Job: a small slider in the tail of a drone's battery pack that stops the release latch being pressed by accident. One per aircraft, 50,000 a year. In mm, x is sideways from the centre line, y rearward from the aircraft's centre, z up from the floor.

It lives between a wall at y 52.55 and the tail wall, y 55.8 to 56.8, under a roof at z 21.5. The tail wall has a slot from x −2.4 to 5.4, z 16 to 18.4, for a finger knob. The slot's ends must limit the slide to 3 toward +x.

The latch's post is 1.6 wide at x 0 and runs from y 52.85 to 55.35, with its top at z 12.2, where its draft leaves 1.5 × 2.4. It rises 1.5 when pressed. It must be blocked at one end of the slide and free at the other, against a thumb's push of perhaps 20 N.

A ridge hangs from the roof. Its crest is at z 20.75 from x 2.3 to 3.9, with 45° flanks. The slider should click past it with about 5 N and stay at either end.

One moulding does three jobs here: it blocks the post, takes the finger and supplies its own click spring. That calls for a springy, slippery plastic, so it is acetal, injection moulded and drawn along the knob.

A toe 1.6 mm wide hangs to z 12.5, 0.3 mm above the post. A 20 N push on their 3.6 mm² of contact is about 5.5 MPa. Slid by 3 mm, the toe stands 1.4 mm clear of the post.

The knob is 4.8 mm wide in the 7.8 mm slot, which gives the 3 mm of travel. It stands 1.1 mm out of the tail, enough for a fingertip.

The spring is a leaf folded back over the body, 1.1 mm thick and about 7.7 mm long to its nub. The nub reaches z 21.2, so the ridge bends it by 0.45 mm. The strain is 3 × 1.1 × 0.45 / (2 × 7.7²), about 1.3%, which acetal takes repeatedly. The click force is to be tested.

CAD program (CadQuery, mm):

```python
"""Battery lock."""

import cadquery as cq

TAIL_Y = 57
PACK_SPLIT = 16
LATCH_POST = 12.2
LOCK_FRONT = 52.65
LOCK_T = 3.0
LOCK_W = 7
TOE_W = 1.6
KNOB_W = 4.8
KNOB_H = 2.2
LEAF_ROOT = -6.2
LEAF_Z = 19.4
LEAF_T = 1.1
NUB_X = 1.6
NUB_H = 0.7
NUB_TIP = 0.4


def block(width, y0, y1, z0, z1):
    """A block centred on x = 0."""
    return cq.Workplane("XY").box(width, y1 - y0, z1 - z0, centered=(True, False, False)).translate((0, y0, z0))


def make_battery_lock():
    """A slider in the pack's tail: as drawn its toe stands over the latch's post. The nub on its leaf clicks over the lid's ridge."""
    rear, top, leaf = LOCK_FRONT + LOCK_T, PACK_SPLIT + KNOB_H, LEAF_Z + LEAF_T
    foot = NUB_TIP / 2 + NUB_H

    plate = block(LOCK_W, LOCK_FRONT, rear, PACK_SPLIT - 1.5, top).edges("|Y").fillet(0.5)
    toe = block(TOE_W, LOCK_FRONT, rear, LATCH_POST + 0.3, PACK_SPLIT)
    spring = (
        cq.Workplane("XZ", origin=(0, LOCK_FRONT, 0))
        .polyline([
            (0, PACK_SPLIT + 0.4),
            (0, top),
            (LEAF_ROOT, top),
            (LEAF_ROOT, LEAF_Z),
            (NUB_X + foot, LEAF_Z),
            (NUB_X + foot, leaf),
            (NUB_X + NUB_TIP / 2, leaf + NUB_H),
            (NUB_X - NUB_TIP / 2, leaf + NUB_H),
            (NUB_X - foot, leaf),
            (LEAF_ROOT - 1.5, leaf),
            (LEAF_ROOT - 1.5, PACK_SPLIT + 0.4),
        ])
        .close()
        .extrude(-LOCK_T)
        .edges("|Y").filter(lambda e: abs(e.Center().x - LEAF_ROOT) < 0.01).fillet(0.5)
        .edges("|Y and <X").fillet(1)
    )
    knob = block(KNOB_W, rear, TAIL_Y + 0.9, PACK_SPLIT, top).edges("|Y").fillet(0.4)

    return plate.union(toe).union(spring).union(knob)


result = make_battery_lock()
```
